In a robot's elbow a small servo motor drives a hollow shaft through one pair of spur gears. This is the driven gear.

- The motor's pinion has 28 teeth of module 1.25, a 20° pressure angle and a 14 mm face. The shafts lie 50 mm apart.
- The hollow shaft is 24 mm outside, with a key 4 mm wide and 8 mm long, sunk 2.5 mm.
- Two circlips on the shaft leave 12 mm between them, in the middle of the pinion's face.
- The motor gives 1.3 N m for long periods and 4 N m at its peak, in both directions. The gear turns at up to 2,700 rpm in grease.
- Flanks can't be ground after hardening. The teeth must still not bind if the pair closes up by 0.2 mm.
- 1,500 a year.

A centre distance of 50 mm at module 1.25 means 80 teeth in all, so this gear has 52. It is turned from 16MnCr5, broached, hobbed and case-hardened; then only the bore is ground.

The motor's peak becomes 4 × 52/28 = 7.4 N m, or 228 N at the teeth. Over a 12 mm face that bends them with about 37 MPa, so strength is no issue. The hard case is there against wear in a drive that reverses all day.

The gear is a plain disc as wide as the gap between the circlips. A hub would have to come out of the tooth width, and the key is short enough without one. The pinion stands 1 mm past it on each side, so small errors along the shaft don't narrow the contact.

Each tooth is 0.06 module, or 0.075 mm, thinner than the standard. With the same on the pinion, the pair can close by 0.15 / (2 tan 20°) = 0.2 mm.

CAD program (FreeCAD, mm):

```python
"""Tube wheel."""

import math

import FreeCAD as App
import Part
from FreeCAD import Vector

UP = Vector(0, 0, 1)
LEAD_IN = 0.5
KEYS = {4: (8, 2.5)}  # DIN 6885 A by width: length, depth in the shaft

WRIST_MODULE = 1.25
BACKLASH = 0.06
TEETH = {"wrist": (28, 52)}  # pinion, wheel
TUBE_NECK = (24, 24)  # the end of the hollow shaft, on which the gear sits: diameter, length
WHEEL_WIDTH = 12


def polar(radius, degrees):
    return Vector(radius * math.cos(math.radians(degrees)), radius * math.sin(math.radians(degrees)), 0)


def flank(module, teeth, count=5):
    """Radius and half angle along one flank of an involute tooth, from root to tip."""
    pitch, pressure = module * teeth / 2, math.radians(20)
    base, root, tip = pitch * math.cos(pressure), pitch - 1.25 * module, pitch + module

    def involute(radius):
        angle = math.acos(min(base / radius, 1))
        return math.tan(angle) - angle

    half = (math.pi / 2 - BACKLASH) * module / (2 * pitch) + involute(pitch)
    radii = [root + (tip - root) * k / (count - 1) for k in range(count)]
    return [(r, math.degrees(half - involute(r))) for r in radii]


def toothed(module, teeth):
    """The outline of a spur gear, with a tooth on the x axis."""
    side, edges, step = flank(module, teeth, 3), [], 360 / teeth
    for k in range(teeth):
        rising = [polar(r, k * step - half) for r, half in side]
        falling = [polar(r, k * step + half) for r, half in reversed(side)]
        following = polar(side[0][0], (k + 1) * step - side[0][1])
        edges += [
            Part.Arc(*rising).toShape(),
            Part.LineSegment(rising[-1], falling[0]).toShape(),
            Part.Arc(*falling).toShape(),
            Part.LineSegment(falling[-1], following).toShape(),
        ]
    return Part.Face(Part.Wire(edges))


def keyway_reach(bore, width):
    return bore / 2 + width - KEYS[width][1] + 0.3


def hub_keyway(bore, width, length):
    return Part.makeBox(keyway_reach(bore, width), width, length, Vector(0, -width / 2, 0))


teeth = TEETH["wrist"][1]
tip = WRIST_MODULE * (teeth + 2) / 2
bore = TUBE_NECK[0] / 2

# Every open corner is broken; the outer cones run on past the tips of the teeth
points = [
    (tip - LEAD_IN, 0),
    (tip + LEAD_IN, 2 * LEAD_IN),
    (tip + LEAD_IN, WHEEL_WIDTH - 2 * LEAD_IN),
    (tip - LEAD_IN, WHEEL_WIDTH),
    (bore + LEAD_IN, WHEEL_WIDTH),
    (bore, WHEEL_WIDTH - LEAD_IN),
    (bore, LEAD_IN),
    (bore + LEAD_IN, 0),
]
profile = Part.Face(Part.makePolygon([Vector(r, 0, z) for r, z in points + points[:1]]))
# Half a tooth round, the seam falls in a tooth gap and in the keyway
profile.rotate(Vector(0, 0, 0), UP, 180 / teeth)
blank = profile.revolve(Vector(0, 0, 0), UP, 360)

gear = toothed(WRIST_MODULE, teeth).extrude(UP * WHEEL_WIDTH)
wheel = gear.common(blank)

result = wheel.cut(hub_keyway(TUBE_NECK[0], 4, WHEEL_WIDTH))
Part.show(result)
```
